The welded frame of a gripper bolts to a robot's tool flange through this plate. Measured from the flange axis, the frame's two side tubes have their inner faces at 100 mm, and a cross tube's face lies 78 mm behind. Their tops are level with the flange's face, which is 160 mm across. The flange has twelve M12 threads on a 125 mm circle, a reamed hole on the same circle, turned 60° from the frame's long axis, for a 10 mm pin that is pressed 10 mm into the plate, and an 80 mm pilot for a centring ring that goes 7 mm into the plate. The drive twists the joint with up to 2.2 kN m, and 125 kg may hang 585 mm to one side. 40 a year.

Welding pulls the frame out of true, so everything that locates the tool is machined afterwards. The plate starts as 19.05 mm S235, laser-cut to 156 × 200 mm to fill the space between the tubes, and is welded in. Then its face is milled down to 15.88 mm, and the 80 mm seat and the pin hole are made in the same frame.

The milled round is 176 mm across, so the flange's 160 mm face lies clear of the strips left standing at both ends. A 63 mm hole lightens the middle.

The screws go through 13.5 mm holes. Twelve at 40 kN and a friction of 0.15 hold 12 × 40 × 0.15 × 0.0625 = 4.5 kN m, twice the drive's peak, so the pin only has to locate. Four 8.5 mm tooling holes hold the welded frame on the mill.

CAD program (FreeCAD, mm):

```python
"""Flange plate."""

import math
import FreeCAD as App
import Part
from FreeCAD import Vector

TOOL_TURN = -60  # the frame is bolted on two holes round, so that its hose reaches both ends of the range
CLEAR = {3: 3.4, 4: 4.5, 5: 5.5, 6: 6.6, 8: 9, 10: 11, 12: 13.5, 16: 17.5, 24: 26}
LEAD_IN = 1
DRILL_POINT = 140
TOOLING_D = 8.5
DOWEL_D = 10
TOOL_FLANGE_D = 170
TOOL_BOLT_COUNT, TOOL_BOLT_CIRCLE = 12, 125
TOOL_PILOT_D = 80
TOOL_BORE = 63
FRAME_X = (-128, 706)
FRAME_HALF = 150
FRAME_TUBE = 50
FRAME_TIE_LENGTH = 2 * FRAME_HALF - 2 * FRAME_TUBE
THICK_PLATE_T = 15.88


def polar(radius, angle):
    return radius * math.cos(math.radians(angle)), radius * math.sin(math.radians(angle))


def ring(z, count, circle):
    """The places of a bolt circle, half a pitch off the x axis."""
    return [Vector(*polar(circle / 2, 360 * (k + 0.5) / count), z) for k in range(count)]


def grid(z, xs, ys):
    return [Vector(x, y, z) for x in xs for y in ys]


def pair(half, middle=0):
    return middle - half, middle + half


def sleeve(at, outer_d, z0, z1):
    return Part.makeCylinder(outer_d / 2, z1 - z0, at + Vector(0, 0, z0))


def faced(at, d, height):
    """A round flat: what stands over the place is milled away."""
    return [sleeve(at, d, 0, height + 1)]


def bored(at, d, depth):
    """An H7 seat with a flat floor and a lead-in."""
    lead_in = Part.makeCone(d / 2, d / 2 + LEAD_IN, LEAD_IN, at - Vector(0, 0, LEAD_IN))
    return [sleeve(at, d, -depth, 0), lead_in]


def twist_hole(at, d, depth, angle=DRILL_POINT):
    point = d / 2 / math.tan(math.radians(angle / 2))
    tip = Part.makeCone(0, d / 2, point, at - Vector(0, 0, depth + point))
    return sleeve(at, d, -depth, 0.5).fuse(tip)


def drilled(places, d, depth):
    return [twist_hole(at, d, depth) for at in places]


def reamed(at, d, depth):
    return [twist_hole(at, d - 0.2, depth + 3), sleeve(at, d, -depth, 0.5)]


def panel(width, depth, thickness, radius=3):
    """A rectangular plate on z = 0, with rounded corners."""
    box = Part.makeBox(width, depth, thickness, Vector(-width / 2, -depth / 2, 0))
    upright = [e for e in box.Edges if e.BoundBox.ZLength > thickness / 2]
    return box.makeFillet(radius, upright)


RING_LENGTH = 14
FLANGE_BLANK_T, FLANGE_FACE = 19.05, Vector(0, 0, THICK_PLATE_T)  # faced, bored and reamed after welding
TOOL_PIN = Vector(*polar(TOOL_BOLT_CIRCLE / 2, -TOOL_TURN), THICK_PLATE_T)
FLANGE_PLATE_SEAT = (faced(FLANGE_FACE, TOOL_FLANGE_D + 6, FLANGE_BLANK_T - THICK_PLATE_T)
                     + bored(FLANGE_FACE, TOOL_PILOT_D, RING_LENGTH / 2)
                     + reamed(TOOL_PIN, DOWEL_D, 10))
FLANGE_PLATE_CUTS = drilled(ring(THICK_PLATE_T, TOOL_BOLT_COUNT, TOOL_BOLT_CIRCLE), CLEAR[12], 17)
FLANGE_TOOLING = drilled(grid(FLANGE_BLANK_T, pair(55), pair(85)), TOOLING_D, 20)


def flange_plate_blank():
    blank = panel(-2 * (FRAME_X[0] + FRAME_TUBE), FRAME_TIE_LENGTH, FLANGE_BLANK_T, 3)
    return blank.cut(sleeve(Vector(0, 0, 0), TOOL_BORE, -1, FLANGE_BLANK_T + 1))


part = flange_plate_blank()
for waste in FLANGE_PLATE_SEAT + FLANGE_PLATE_CUTS + FLANGE_TOOLING:
    part = part.cut(waste)

result = part.removeSplitter()
Part.show(result)
```
